A small ball bearing and an encoder ring sit on the end of a cable tube in a robot's wrist joint, and something has to hold both against the tube's shoulder. The tube's end has an M12 × 0.5 thread. With the encoder ring's outer face as datum, the thread ends 2.5 mm above it and a circuit board lies at 3 mm. The board is fitted later. Cable ties under the board reach down to 2 mm, from 16.5 mm diameter outward. Below them, stay within 34 mm diameter to clear a sensor's screws. Wires leave through the tube's 10 mm bore, so the bore must stay open. The load is only the clamping force, but it must not work loose as the joint swings to and fro. A fitter has to undo it with a hand tool, from the end, without heat. 3,000 a year.

Only 3 mm is free under the board, so a standard nut is too tall. I turn a ring from steel C45, 2 mm thick, which gives four turns of the 0.5 mm thread and leaves 1 mm to the board. The outside is 16 mm, a 2 mm wall round the thread, which keeps it inside the cable ties.

There is no room for a spanner from the side. One slot, 2.5 mm wide and 0.8 mm deep, is milled straight across the top face. It makes two notches for a tubular key that goes over the tube's end, and leaves 1.2 mm of metal beneath. The top outer edge is broken by 0.3 mm. Medium threadlocker keeps the ring tight and still lets the key undo it cold.

The part in CadQuery (millimetres):

```python
"""Wrist tube lock ring."""

import cadquery as cq

LOCK_T = 2
LOCK_WALL = 2
LOCK_SLOT = 2.5
LOCK_SLOT_DEPTH = 0.8
EDGE = 0.3  # small lead-ins

m = 12

ring = (
    cq.Workplane("XY")
    .circle(m / 2 + LOCK_WALL)
    .extrude(LOCK_T)
    .faces(">Z")
    .chamfer(EDGE)
    .faces(">Z")
    .workplane()
    .hole(m)
    .faces(">Z")
    .workplane(origin=(0, 0, LOCK_T))
    .rect(2 * m, LOCK_SLOT)
    .cutBlind(-LOCK_SLOT_DEPTH)
)

result = ring
```
